One wrist axis of a robot is driven by a servomotor through an HTD 8M belt, 20 mm wide and 432 mm long, to a 24-tooth pulley 120 mm away, and the motor's own pulley is to be designed for a ratio of 1:1. From the motor's flange the shaft is ground to 19.02 mm between a shoulder at 17 mm and its end at 58 mm, with a 6 mm key; the belt runs from 19.5 to 39.5 mm, is slipped on from the shaft's free end, and is guided at that end by the other pulley's flange. Peak torque is 14 N m at about 3,300 rpm, the motor's bearings must take no pressing force at fitting, the pulley must come off again for service, and we build 1,500 a year.

A ratio of 1:1 gives 24 teeth, 59.7 mm over the tips. The belt pull is 14 / 0.0306 = 460 N, which C45 carries easily. The blank is turned from bar and the grooves are milled, with flanks that lean out by 7° and 0.8 mm tip radii.

The pulley is 25 mm long and sits against the shaft's shoulder. Only the motor side has a flange, 2 mm thick and 66 mm across, enough to stand above the belt's back. The other end stays open for the belt, and the flange on the driven pulley guides that side.

The bore is ground to 19 mm, 0.02 mm under the shaft. Warmed to 200 °C it grows by 19 × 12 × 10⁻⁶ × 180 = 0.04 mm and slides on by hand, so the bearings feel nothing. A broached 6 mm keyway carries the torque. Two M5 threads in the open face take a puller.

The part in FreeCAD (millimetres):

```python
"""Short motor pulley. Z = 0 is its flanged face, which sits on the shaft's shoulder 17 mm from the motor's flange; Z runs toward the shaft's free end."""

import math

import FreeCAD as App
import Part
from FreeCAD import Vector


def sin(angle):
    return math.sin(math.radians(angle))


def cos(angle):
    return math.cos(math.radians(angle))


def tan(angle):
    return math.tan(math.radians(angle))


def polar(r, angle):
    return r * cos(angle), r * sin(angle)


def ring(circle, count, first=0):
    """Evenly spaced places on a pitch circle."""
    return tuple(polar(circle / 2, first + 360 * k / count) for k in range(count))


# HTD 8M: number of teeth, diameter over them, width of a groove's round bottom, its depth, and the radius at the tips
TEETH, TEETH_D, GROOVE_WIDTH, GROOVE_DEPTH, TIP = 24, 59.7, 5.3, 3.5, 0.8
FLARE = 7  # each flank of a groove leans out by the flare
PULLEY_FLANGE = 66
PULLEY_LENGTH = 25
FLANGE = 2
BORE = 19
MOTOR_KEY = 6
CHAMFER = 0.4
THREAD_D, THREAD_CORE, THREAD_DEPTH, DRILL_DEPTH = 5, 4.2, 10, 13


def spun(points):
    """A half section (r, z) revolved about Z."""
    corners = [Vector(r, 0, z) for r, z in points]
    face = Part.Face(Part.makePolygon(corners + corners[:1]))
    return face.revolve(Vector(0, 0, 0), Vector(0, 0, 1), 360)


def half_groove():
    """The +Y half of the groove on +X: the middle and end of its round bottom, then the start, middle and end of the radius at the tip. The flank lies between the two."""
    flank_way, into = Vector(*polar(1, FLARE), 0), Vector(*polar(1, FLARE + 90), 0)
    r = GROOVE_WIDTH / 2
    bottom = Vector(TEETH_D / 2 - GROOVE_DEPTH + r, 0, 0)
    across = bottom.dot(into) + r + TIP
    tip = into * across + flank_way * math.sqrt((TEETH_D / 2 - TIP) ** 2 - across ** 2)
    out = Vector(tip).normalize()
    return (bottom - Vector(r, 0, 0), bottom + into * r,
            tip - into * TIP, tip + (out - into).normalize() * TIP, tip + out * TIP)


def pulley_face():
    root, low, high, middle, land = half_groove()
    pitch = 360 / TEETH
    other = [Vector(v.x, -v.y, 0) for v in (land, middle, high, low)]
    crest = Vector(*polar(TEETH_D / 2, pitch / 2), 0)
    following = App.Rotation(Vector(0, 0, 1), pitch).multVec(other[0])
    points = [*other, root, low, high, middle, land, crest, following]
    edges = []
    for k in range(TEETH):
        turn = App.Rotation(Vector(0, 0, 1), pitch * k)
        q = [turn.multVec(v) for v in points]
        edges += [Part.Arc(q[0], q[1], q[2]).toShape(),
                  Part.LineSegment(q[2], q[3]).toShape(),
                  Part.Arc(q[3], q[4], q[5]).toShape(),
                  Part.LineSegment(q[5], q[6]).toShape(),
                  Part.Arc(q[6], q[7], q[8]).toShape(),
                  Part.Arc(q[8], q[9], q[10]).toShape()]
    return Part.Face(Part.Wire(edges))


# Teeth, chamfered at their free end by a 45 degree cone
width = PULLEY_LENGTH - FLANGE
teeth = pulley_face()
teeth.translate(Vector(0, 0, FLANGE))
teeth = teeth.extrude(Vector(0, 0, width))
end_r = TEETH_D / 2 - CHAMFER
teeth = teeth.common(Part.makeCone(end_r + width, end_r, width, Vector(0, 0, FLANGE)))

# Flange
r = PULLEY_FLANGE / 2
flange = spun([(0, 0), (r - CHAMFER, 0), (r, CHAMFER), (r, FLANGE - CHAMFER), (r - CHAMFER, FLANGE), (0, FLANGE)])
pulley = flange.fuse(teeth)

# Bore, chamfered at both ends
r = BORE / 2
pulley = pulley.cut(spun([(0, 0), (r + CHAMFER, 0), (r, CHAMFER), (r, PULLEY_LENGTH - CHAMFER),
                          (r + CHAMFER, PULLEY_LENGTH), (0, PULLEY_LENGTH)]))

# Keyway
pulley = pulley.cut(Part.makeBox((BORE + MOTOR_KEY) / 2 + 0.2, MOTOR_KEY, PULLEY_LENGTH, Vector(0, -MOTOR_KEY / 2, 0)))

# Pulling threads
core, r = THREAD_CORE / 2, THREAD_D / 2
thread = spun([(0, -DRILL_DEPTH - core / tan(70)), (core, -DRILL_DEPTH), (core, -THREAD_DEPTH),
               (r, -THREAD_DEPTH), (r, 0), (0, 0)])
for x, y in ring(40, 2, 90):
    pulley = pulley.cut(thread.translated(Vector(x, y, PULLEY_LENGTH)))

result = pulley
Part.show(result)
```
